The link between a sack robot's shoulder and elbow, swinging from 40° back to 85° forward.

Datum: shoulder axis and middle plane; x to the elbow, y to the back, z to the right.
- Elbow axis at x = 1,200: a 70 mm shaft whose flange sits at z = 115 on eight M10, circle 116. The upper arm's hub, 130 wide and 84 in radius, turns between; the arms stand 27° to 157° apart.
- Drive at z = 155: 120 spigot, nine M16 on 176, 12 mm dowels on 142; 9,000 N·m peak.
- Bearing 220 × 270 × 24 from z = −153 to −129, on a crank that works between the legs.
- Twist along x: up to 7,800 N·m.
- M10 buffers on the back: x = 430, z = ±44; x = 1,010, z = ±28.
- Buffers on the turret that carries the arm, 50 mm across, stop it just past each end of its swing: four meet a pad on the front at x about 140, z = ±70 and ±122; two meet the left leg's back at x about 211 and 266, z = −100.
- An 8 mm gauge pin, put in from the right at x = 188, y = 38, sets the upright zero.
- Three cables and an air hose run inside, then cross the elbow in a rolling 28 mm conduit.
- 300 yearly; dusty hall.

Twist decides the shape. A closed box resists it best: at mid-length the arm is 159 mm deep and 200 wide with 11 mm walls, so 7,800 N·m gives 7.8e6 / (2 × 148 × 189 × 11) = 13 MPa between its side openings.

Both ends must open into forks. At the shoulder two 55 mm legs leave 200 mm for the crank, and a slot in the back lets it swing. That gap runs to x = 150 and cuts the front pad short: the two turret buffers at z = ±70 bear on only about a third of their faces. The pad must run on across the gap, toward the shoulder as far as x = 115, where it still clears the crank's hub. At the elbow two 45 mm ears leave 140 mm for the hub. The front is slotted from x = 870 so that the upper arm can fold, and there the box is lost. The front wall therefore grows to 23 mm and the sides to about 33, and the slot ends in a 65 mm radius.

A hollow, changing section at this volume suits sand casting, in ductile iron for toughness. The core also forms pads for cable clamps and bosses for the buffers. One dowel slot clocks the drive; the other two dowels get 12.5 mm holes, so they always enter.

The model, in build123d:

```python
"""Lower arm."""

import functools
import math
from collections import namedtuple
from build123d import *

LOWER = 1200
ZERO_PIN = 8
ZERO_A2 = (188, 38)
DRAFT, STOCK, LEAD_IN = 1.5, 4, 1
RIM_ROUND = 9
PITCH = {3: 0.5, 4: 0.7, 5: 0.8, 6: 1, 8: 1.25, 10: 1.5, 12: 1.75, 16: 2, 20: 2.5}
CLEAR = {3: 3.4, 4: 4.5, 5: 5.5, 6: 6.6, 8: 9, 10: 11, 12: 13.5, 16: 17.5, 20: 22}
SUNK_HEAD = {4: 8.96}  # ISO 10642
TIGHT = 0.04  # off a bore that a bearing is pressed into
DOWEL_SLOT = (14, 12.04)  # for a 12 mm dowel that clocks a piece about a spigot or a second dowel
PLUG = 12
BUFFER_D = 50
BUFFER_STUD = 10
BUFFER_BOSS = 23
STOP_PAD = ((92, -92, 10), (118, -124.5, 10), (186, -129, 10), (256, -92, 10))  # on the lower arm's front
ARM_BUFFERS = ((430, 60, 44), (1010, 57, 28))  # on the lower arm's back: they meet the crank as the arms fold, and the upper arm's rear end as they stretch
LOWER_CLAMP = (305, -86, 0)
COUPLINGS = (28, 22, 16, 14)
CONDUIT = (28,)
LOOP_CLAMP = (915, 38, 40)
LOOP_GUIDE_AT = (620, -77, -83)
LOOP_GUIDE_SCREWS = (660, 840)
Reducer = namedtuple("Reducer", "name ratio case length flange flange_from flange_to pcd screws screw out_pcd out_screw out_angles o_ring bore sleeve kg")
RV_ARM = Reducer("cycloidal reducer 500N, 159 to 1, 4900 N m", 159, 284, 125, 325, 85, 110, 304, 16, 12, 176, 16, (40, 60, 80), 204, 60, 52, 57)
RV_PILOT, RV_PILOT_H = 0.42, 5  # output spigot, as a share of the case, and its height
RV_DOWEL, RV_DOWEL_PCD, RV_DOWEL_ANGLE, RV_DOWEL_ROOM = 12, 142, 170, 0.5  # three dowels are pressed into each shoulder reducer's output
Taper = namedtuple("Taper", "name bore od width cup grams")
T60 = Taper(32012, 60, 95, 23, 17.5, 590)
Eye = namedtuple("Eye", "bearing seal_shaft seal_od seal_w d width pcd screw between", defaults=(0,))
HUB_EYE = Eye(T60, 70, 95, 10, 140, 75, 114, 12, 8)
CLEVIS = 53
LOWER_ROWS = ((60, -128, 112, 148, 22), (180, -112, 88, 146, 22), (300, -107, 72, 132, 22), (480, -105, 58, 108, 22), (700, -105, 54, 100, 22),
              (900, -105, 54, 104, 22), (1050, -102, 58, 110, 22), (1200, -70, 66, 112, 22))
LOWER_ROOM = ((120, -104, 82, 92, 14), (210, -97, 71, 110, 14), (310, -95, 59, 117, 14), (480, -94, 47, 97, 12), (700, -94, 43, 89, 12),
              (880, -82, 43, 89, 8), (980, -80, 43, 74, 8), (1110, -80, 48, 62, 12))  # the walls thicken into the fork, whose open section bears the twist along x
HUB_R, HUB_OUT, HUB_GAP, CROTCH, CRANK_SLOT = 160, 155, 100, 150, 365
FORK_R, FORK_OUT, FORK_GAP, FORK_SLOT, FORK_ROOT_R = 82, 115, 70, 870, 65
LOWER_HOLES, LOWER_HOLE_D = ((485, -22), (770, -22)), 55
LEG_BEARING = (220, 270, 24)  # ball bearing 61844
ELBOW_R = 84
ELBOW_PCD = 116
UP, DOWN, FRONT, BACK, LEFT, RIGHT = Vector(0, 0, 1), Vector(0, 0, -1), Vector(1, 0, 0), Vector(-1, 0, 0), Vector(0, 1, 0), Vector(0, -1, 0)


def polar(r, angle):
    return Vector(r * math.cos(math.radians(angle)), r * math.sin(math.radians(angle)))


def corners(*points):
    """A polygon of (x, y) or (x, y, corner radius)."""
    turns = []
    for a, b, c in zip(points[-1:] + points[:-1], points, points[1:] + points[:1]):
        tip, r = Vector(b[:2]), b[2] if len(b) > 2 else 0
        u, v = (Vector(a[:2]) - tip).normalized(), (Vector(c[:2]) - tip).normalized()
        half = math.radians(u.get_angle(v)) / 2
        turns.append((tip + u * r / math.tan(half), tip + (u + v).normalized() * (r / math.sin(half) - r), tip + v * r / math.tan(half)) if r else (tip,))
    edges = []
    for turn, following in zip(turns, turns[1:] + turns[:1]):
        edges += [Edge.make_three_point_arc(*turn)] if len(turn) == 3 else []
        edges.append(Edge.make_line(turn[-1], following[0]))
    return Face(Wire(edges))


def belt(*circles):
    """The outline that a taut belt takes, anticlockwise round circles (x, y, r); a negative r is a hollow."""
    runs = []
    for (x0, y0, r0), (x1, y1, r1) in zip(circles, circles[1:] + circles[:1]):
        side = math.degrees(math.atan2(y1 - y0, x1 - x0) + math.asin((r0 - r1) / math.hypot(x1 - x0, y1 - y0))) - 90
        runs.append((Vector(x0, y0) + polar(r0, side), Vector(x1, y1) + polar(r1, side)))
    edges = []
    for (a, b), (c, _) in zip(runs, runs[1:] + runs[:1]):
        edges += [Edge.make_line(a, b), Edge.make_tangent_arc(b, b - a, c)]
    return Face(Wire(edges))


def oblong(x0, y0, x1, y1, r=0):
    return corners((x0, y0, r), (x1, y0, r), (x1, y1, r), (x0, y1, r))


def slab(outline, z0, z1, edge=5, parting=None, at=Plane.XY):
    """An outline drawn from the parting to z0 and z1, with draft and round edges."""
    parting = (z0 + z1) / 2 if parting is None else parting
    with BuildPart() as body:
        for z in (z0, z1):
            if z != parting:
                extrude(Pos(0, 0, parting) * outline, abs(z - parting), dir=(0, 0, z - parting), taper=DRAFT)
        if edge:
            fillet([e for e in body.edges() if any(z != parting and all(abs((e @ t).Z - z) < 0.01 for t in (0, 0.5, 1)) for z in (z0, z1))], edge)
    return at.location * body.part


def spun(*points):
    """A body of revolution about Z from (radius, height) or (radius, height, corner radius)."""
    with BuildPart() as body:
        revolve(Plane.XZ * corners(*points), Axis.Z)
    return body.part


def boss(centre, r, z0, z1, edge=4, parting=0, at=Plane.XY):
    """A round boss that tapers away from the parting."""
    mid, slope = min(max(parting, z0), z1), math.tan(math.radians(DRAFT))
    flank = [(r - slope * (mid - z0), z0, edge)] + [(r, mid)] * (z0 < mid < z1) + [(r - slope * (z1 - mid), z1, edge)]
    return at.location * Pos(*centre) * spun((0, z0), *flank, (0, z1))


def flowing(rows, count=16):
    """A smooth box beam through rows of (x, y0, y1, half width, corner radius), with draft from its middle plane."""
    rates = [[(v - u) / (b[0] - a[0]) for u, v in zip(a, b)] for a, b in zip(rows, rows[1:])]
    slopes = [rates[0], *([2 * p * q / (p + q) if p * q > 0 else 0 for p, q in zip(a, b)] for a, b in zip(rates, rates[1:])), rates[-1]]
    sections = []
    for i in range(count):
        x = rows[0][0] + (rows[-1][0] - rows[0][0]) * i / (count - 1)
        k = max(j for j in range(len(rows) - 1) if rows[j][0] <= x)
        h = rows[k + 1][0] - rows[k][0]
        t = (x - rows[k][0]) / h
        _, y0, y1, z, r = [(1 + 2 * t) * (1 - t) ** 2 * a + t * (1 - t) ** 2 * h * p + t * t * (3 - 2 * t) * b + t * t * (t - 1) * h * q
                           for a, b, p, q in zip(rows[k], rows[k + 1], slopes[k], slopes[k + 1])]
        lean = z * math.tan(math.radians(DRAFT))
        sections.append(Plane.YZ.offset(x) * corners((y1, 0), (y1 - lean, z, r), (y0 + lean, z, r), (y0, 0), (y0 + lean, -z, r), (y1 - lean, -z, r)).outer_wire())
    return Solid.make_loft(sections)


Cut = namedtuple("Cut", "kind way spots d depth more")


def facing(spot, way):
    """The plane through a point that looks along way."""
    across = LEFT if abs(way.X) > 0.9 else FRONT
    return Plane(spot, x_dir=across - way * across.dot(way), z_dir=way)


def ring(count, pcd, centre, way=UP, start=0, every=None):
    """Points on a bolt circle; start may be several angles."""
    plane = facing(centre, way)
    return [plane.from_local_coords(polar(pcd / 2, s + k * (every or 360 / count))) for k in range(count) for s in (start if isinstance(start, tuple) else (start,))]


def feature(kind, way, spots, d, depth, **more):
    return Cut(kind, way, [Vector(s) for s in (spots if isinstance(spots, list) else [spots])], d, depth, more)


def faced(way, spots, d, stock=STOCK, cored=0):
    """A round face, cleared of the stock that stands above it."""
    return feature("face", way, spots, d, stock, cored=cored)


def seat(way, spots, d, depth, cored=0, through=False, wall=None, lead=True):
    """A fitted bore with a lead-in, unless the casting has one; wall: the metal at each end of a bore through a fork."""
    return feature("seat", way, spots, d, depth, cored=cored, through=through, wall=wall, lead=lead)


def pocket(way, spots, d, depth, cored=0):
    return feature("pocket", way, spots, d, depth, cored=cored)


def drilled(way, spots, d, depth, **more):
    """more: a countersink's diameter."""
    return feature("drill", way, spots, d, depth, **more)


def reamed(way, spots, d, depth):
    return feature("ream", way, spots, d, depth)


def tapped(way, spots, size, depth):
    return feature("tap", way, spots, size, depth)


def dowel_slot(way, spot, depth):
    """A slot along X whose flanks fit a dowel."""
    return feature("window", way, spot, DOWEL_SLOT[1], depth, size=DOWEL_SLOT, stock=0, fit=True)


def tap_drill(size):
    return {8: 6.8, 12: 10.2}.get(size, size - PITCH[size])


def cutter_room(cut):
    """What one cut takes away, with its mouth at the origin."""
    r, deep, point = cut.d / 2, cut.depth, math.tan(math.radians(20))
    if cut.kind == "window":
        (length, width), above = cut.more["size"], cut.more["stock"]
        with BuildPart() as room:
            with BuildSketch(Plane.XY.offset(above)):
                SlotOverall(length, width) if cut.d == width else RectangleRounded(length, width, r)
            extrude(amount=-above - deep)
        return room.part
    if cut.kind == "keyseat":
        return plate(belt(*[(0, side * (cut.more["length"] / 2 - r), r) for side in (-1, 1)]).moved(Pos(0, 0, -deep)), deep)
    if cut.kind == "centre":
        return spun((0, 0), (r, 0), (0, -deep))
    if cut.kind == "spigot":
        return spun((r - LEAD_IN, 0), (r, -LEAD_IN), (r, -deep), (cut.more["outer"] / 2, -deep), (cut.more["outer"] / 2, 0))
    if cut.kind == "face":
        side = [(r, deep + 2 * STOCK), (r, 0), (0, 0)]
    elif cut.kind == "seat" and cut.more["lead"]:
        side = [(r + LEAD_IN, 0), (r, -LEAD_IN)] + ([(r, LEAD_IN - deep), (r + LEAD_IN, -deep)] if cut.more["through"] else [(r, -deep)]) + [(0, -deep)]
    elif cut.kind == "edge":  # of a round opening
        side = [(r + 2 * deep, deep), (r - deep, -2 * deep), (0, -2 * deep)]
    elif cut.kind == "groove":
        side = [(r, -deep), (r, -deep - cut.more["width"]), (0, -deep - cut.more["width"])]
    elif cut.kind == "tap":
        core, floor = tap_drill(cut.d) / 2, -deep - 3 * PITCH[cut.d]
        side = [(r, 0), (r, -deep), (core, -deep), (core, floor), (0, floor - core * point)]
    elif cut.kind == "ream":
        side = [(r, 0), (r, -deep), (r - 0.04, -deep), (r - 0.04, -deep - 2), (0, -deep - 2 - r * point)]
    elif "countersink" in cut.more:
        rim = cut.more["countersink"] / 2
        side = [(rim + 0.5, 0.5), (r, r - rim), (r, -deep), (0, -deep - r * point)]
    else:
        side = [(r, 0), (r, -deep), (0, -deep - r * point * (cut.kind == "drill"))]
    return spun((0, side[0][1]), *side)


def machine(cuts):
    """Takes the cuts out of the part that is being built."""
    rooms = [facing(spot, cut.way).location * room for cut in cuts for room in [cutter_room(cut)] for spot in cut.spots]
    if rooms:
        add(rooms, mode=Mode.SUBTRACT)


def bore_core(centre, d, z0, z1, parting=0, at=Plane.XY):
    """The core of a bore that is machined to d, with a print at each end."""
    return boss(centre, d / 2 - 3, z0 - 28, z1 + 28, 2, parting, at)


def pilot(unit):
    return round(unit.case * RV_PILOT / 5) * 5


def output_screws(unit, centre, way):
    """The screws in the carrier's three posts."""
    return ring(3, unit.out_pcd, centre, way, unit.out_angles)


def output_dowels(centre, way):
    return ring(3, RV_DOWEL_PCD, centre, way, RV_DOWEL_ANGLE)


def output_cuts(centre, way, wall):
    """A link's face on a shoulder reducer, and the grease outlet through the wall behind it. The spigot centres it, and one dowel in a slot clocks it.
    Nine screws of 100 kN carry 11.9 kN m by friction, against the drive's peak of 9. The other two dowels have room, and bear only if a crash makes the face slip."""
    behind, (first, *others) = Vector(centre) - way * wall, output_dowels(centre, way)
    return [seat(way, centre, pilot(RV_ARM), RV_PILOT_H + 1), tapped(way, output_screws(RV_ARM, centre, way), RV_ARM.out_screw, 36),
            dowel_slot(way, first, 13), pocket(way, others, RV_DOWEL + RV_DOWEL_ROOM, 13), *plug_hole(-way, behind, wall - RV_PILOT_H)]


def plug_hole(way, spots, depth, threaded=14):
    return [drilled(way, spots, tap_drill(PLUG), depth), tapped(way, spots, PLUG, threaded)]


def buffer_seats(way, spots, stock=2):
    return [faced(way, spots, BUFFER_D + 2, stock), tapped(way, spots, BUFFER_STUD, 13)]


def clamp_screws(lines, on=Plane.XY, z=0):
    return [on.from_local_coords((0, side * ((sum(lines) + len(lines)) / 2 + 6.5), z)) for side in (1, -1)]


def clamp_pad(lines, on, height):
    half = clamp_screws(lines)[0].Y + 10
    return slab(oblong(-16, -half, 16, half, 6), -height, 0, 3, -height, on)


def clamp_taps(lines, on, depth=10):
    return tapped(on.z_dir, clamp_screws(lines, on), 5, depth)


LOWER_SEAT, ARM_BUFFER_SPOTS = facing(Vector(LOWER_CLAMP), LEFT), [Vector(x, y, side * z) for x, y, z in ARM_BUFFERS for side in (1, -1)]
LOOP_SEAT, GUIDE_HEADS = Plane(LOOP_CLAMP, x_dir=BACK, z_dir=RIGHT), [Vector(x, LOWER_ROWS[4][1], 0) for x in LOOP_GUIDE_SCREWS]


@functools.cache
def lower_outside():
    with BuildPart() as arm:
        add(flowing(LOWER_ROWS))
        add(boss((0, 0), HUB_R + 3, -HUB_OUT - STOCK, HUB_OUT + STOCK, RIM_ROUND))
        add(boss((LOWER, 0), FORK_R + 2, -FORK_OUT - STOCK, FORK_OUT + STOCK, RIM_ROUND))
        add(slab(corners(*STOP_PAD), -140, 140, 4))
        for x, y, z in ARM_BUFFERS:
            add(slab(oblong(x - 32, y - 9, x + 32, y + 3.5, 4), -z - 32, z + 32, 2))
    return arm.part


@functools.cache
def lower_core():
    r, gap, root, pad = HUB_R + 40, LOWER - ELBOW_R - 26, FORK_SLOT + FORK_ROOT_R, LOOP_GUIDE_AT[1] - LOWER_ROOM[4][1] + 5
    with BuildPart() as core:
        add(flowing(LOWER_ROOM))
        add([clamp_pad(COUPLINGS, LOWER_SEAT, 14), clamp_pad(CONDUIT, LOOP_SEAT, 10), *[boss((0, 0), 14, -BUFFER_BOSS, 0, 4, 0, facing(s, LEFT)) for s in ARM_BUFFER_SPOTS],
             *[slab(oblong(-12, -16, 12, 66, 6), -pad, 0, 3, -pad, facing(Vector(x, LOOP_GUIDE_AT[1]), LEFT)) for x in LOOP_GUIDE_SCREWS]], mode=Mode.SUBTRACT)
        add(slab(oblong(-r, -r, CROTCH, r, 40), -HUB_GAP, HUB_GAP, 28))
        add(slab(oblong(100, 20, CRANK_SLOT, 150, 30), -CLEVIS - 7, CLEVIS + 7, 24))
        add(slab(corners((root, -150, 34), (LOWER + 125, -150, 34), (LOWER + 125, 125, 34), (gap, 125, 34), (gap, -50, 10), (root, -50, 34)), -FORK_GAP, FORK_GAP, 28))
        extrude(Plane.XZ.offset(50) * oblong(FORK_SLOT, -FORK_GAP, gap - 40, FORK_GAP, FORK_ROOT_R), 100, dir=RIGHT)
        add(boss((0, 0), LEG_BEARING[1] / 2 - 12, -HUB_OUT - 35, -HUB_GAP + 10))
        for hole in LOWER_HOLES:
            add(boss(hole, LOWER_HOLE_D / 2 + 2.5, -135, 135))
        add(bore_core((LOWER, 0), HUB_EYE.seal_shaft, -FORK_OUT, FORK_OUT))
    return core.part


LOWER_CUTS = [
    faced(DOWN, (0, 0, -HUB_OUT), 2 * HUB_R + 6, cored=236), seat(DOWN, (0, 0, -HUB_OUT), LEG_BEARING[1] - TIGHT, LEG_BEARING[2] + 2, 236),
    faced(DOWN, (LOWER, 0, -FORK_OUT), 2 * FORK_R + 4),
    faced(UP, (0, 0, HUB_OUT), 2 * HUB_R + 6), *output_cuts((0, 0, HUB_OUT), UP, HUB_OUT - HUB_GAP),
    faced(UP, (LOWER, 0, FORK_OUT), 2 * FORK_R + 4), seat(UP, (LOWER, 0, FORK_OUT), HUB_EYE.seal_shaft, 2 * FORK_OUT, 56, True, FORK_OUT - FORK_GAP),
    tapped(UP, ring(8, ELBOW_PCD, (LOWER, 0, FORK_OUT)), 10, 20),
    *buffer_seats(LEFT, ARM_BUFFER_SPOTS, STOCK), reamed(UP, (*ZERO_A2, LOWER_ROWS[1][3]), ZERO_PIN, 14),
    clamp_taps(COUPLINGS, LOWER_SEAT), clamp_taps(CONDUIT, LOOP_SEAT), drilled(RIGHT, GUIDE_HEADS, CLEAR[4], 30, countersink=SUNK_HEAD[4]),
]


def plate(flat, thickness, cuts=()):
    with BuildPart() as piece:
        extrude(flat, thickness, dir=UP)
        machine(cuts)
    return piece.part


outside = lower_outside()
core = lower_core()
cuts = LOWER_CUTS

with BuildPart() as piece:
    add(outside)
    if core:
        add(core, mode=Mode.SUBTRACT)
    machine(cuts)

result = piece.part
```
